Body for a three-way air valve at 5.5 bar. Datum: the face the stem enters. The stem is 3.96 mm, is moved 4 mm by foot, and is pushed straight. At rest the outlet vents past the first O-ring (3.8 x 1.5); pushed in, air passes the second (3.8 x 1.9).

Two barrels, 7.25 mm outside and 8.5 long, each with an air groove at mid-length, stack behind the first ring with 2.2 mm between them for the second ring. The last barrel ends flush with the rear face. A flat bracket closes that face over a 10 x 1.5 O-ring, with M3 screws at (7, -7) and (-7, 7) from the axis. We need two outlets and two inlets, all M5, for fittings with 3.5 mm of thread. Rings must go in from the rear without being cut. 1,000 a year.

The bore decides everything, so I step it to be made and loaded from the rear. The stem runs in a 4 mm guide 3 mm long. Behind it a small chamber opens to a 1.5 mm vent hole. The first ring has its own gland, 6.5 mm across and 1.8 long, and the gland's shoulder seats the first barrel. The second ring works in a 7.3 mm bore. This squeezes the rings by 15% and 12%, enough to seal with a light stem.

The inlet ports break into the bore where the second ring must pass. There the mouth is 7.8 mm against a ring of 7.6, so the ring slides by untouched and a cone leads it into its seat. The first ring is squeezed from 6.8 mm to 6.5 as it enters its gland, and a square edge there could cut it. So a cone opens the last 0.26 mm of the gland to 6.8 mm; over 0.2 mm of shoulder is left to seat the barrel. The cone stands at 30° to the axis, like the second ring's: at 45° the round ring would still land on the corner at 6.5 mm.

The outside is 20 mm square and 26 long, which leaves room for threads 5 mm deep on flat faces and for the diagonal screws. It is milled from 6061, light and easy to thread, then anodised with the fits masked.

The model, in CadQuery:

```python
"""Valve body. Three-way valve block. The bore runs along z from the face that the stem enters."""

from math import cos, radians, sin, tan
import cadquery as cq

LEAD_IN = 0.4  # chamfer at the mouth of a bore
VALVE_W, VALVE_L, VALVE_WALL, VALVE_EDGE = 20, 26, 5, 1
GLAND_D, GLAND_L, VALVE_BORE, VALVE_MOUTH, VALVE_CONE = 6.5, 1.8, 7.3, 7.8, (18.5, 30)  # the cone between bore and mouth: its wide end and its slope
GLAND_MOUTH = 6.8  # as wide as the first ring, which a cone of the same slope leads into its gland
RING_GAP = 2.2
BARREL_L = 8.5
BARRELS = [VALVE_WALL + GLAND_L + k * (BARREL_L + RING_GAP) for k in (0, 1)]
END_SEAL_D, END_SEAL_DEPTH = 13, 1.2  # seat of an O-ring 10 x 1.5
OUTLET_Z, INLET_Z, VENT_Z, VENT_D, PORT_DEPTH, PORT_DRILL = 11, 21, 3.5, 1.5, 5, 4.2  # M5 x 0.8 ports
STEM_GUIDE, VENT_ROOM = 3, 4.6  # length of the bore that guides the stem; the room behind it, which the vent opens
PORTS = [(OUTLET_Z, 0), (INLET_Z, 0), (OUTLET_Z, 90), (INLET_Z, 180)]  # place along the bore and angle: outlet, inlet, second outlet, second inlet
VALVE_SCREWS, VALVE_SCREW_DEPTH = [(7, -7), (-7, 7)], 8.5
STEM_D = 4


def port(z, angle):
    x, y = cos(radians(angle)), sin(radians(angle))
    return cq.Workplane(cq.Plane(origin=(x * VALVE_W / 2, y * VALVE_W / 2, z), xDir=(0, 0, -1), normal=(x, y, 0)))


def turned(*points):
    """A turned piece about z, from the (diameter, height) corners of its half section."""
    return cq.Workplane("XZ").polyline([(d / 2, z) for d, z in points]).close().revolve(360, (0, 0, 0), (0, 1, 0))


floor, shoulder, (cone, slope) = VALVE_L - END_SEAL_DEPTH, BARRELS[0], VALVE_CONE
bore = turned((0, 0), (STEM_D + 2 * LEAD_IN, 0), (STEM_D, LEAD_IN), (STEM_D, STEM_GUIDE),
              (VENT_ROOM, STEM_GUIDE), (VENT_ROOM, VALVE_WALL), (GLAND_D, VALVE_WALL),
              (GLAND_D, shoulder - (GLAND_MOUTH - GLAND_D) / 2 / tan(radians(slope))), (GLAND_MOUTH, shoulder),
              (VALVE_BORE, shoulder), (VALVE_BORE, cone - (VALVE_MOUTH - VALVE_BORE) / 2 / tan(radians(slope))), (VALVE_MOUTH, cone),
              (VALVE_MOUTH, floor - LEAD_IN), (VALVE_MOUTH + 2 * LEAD_IN, floor),
              (END_SEAL_D, floor), (END_SEAL_D, VALVE_L), (0, VALVE_L))

body = (
    cq.Workplane("XY")
    .box(VALVE_W, VALVE_W, VALVE_L, centered=(True, True, False))
    .edges("|Z")
    .chamfer(VALVE_EDGE)
    .cut(bore)
)
for p in PORTS:
    body = body.copyWorkplane(port(*p)).pushPoints([(0, 0)]).cboreHole(PORT_DRILL, 5, PORT_DEPTH, VALVE_W / 2 - 2.5)
body = body.copyWorkplane(port(VENT_Z, 0)).pushPoints([(0, 0)]).hole(VENT_D, VALVE_W / 2)
body = (
    body.copyWorkplane(cq.Workplane("XY", origin=(0, 0, VALVE_L)))
    .pushPoints(VALVE_SCREWS)
    .cboreHole(2.5, 3, VALVE_SCREW_DEPTH, VALVE_SCREW_DEPTH + 1.5)
)

result = body
```
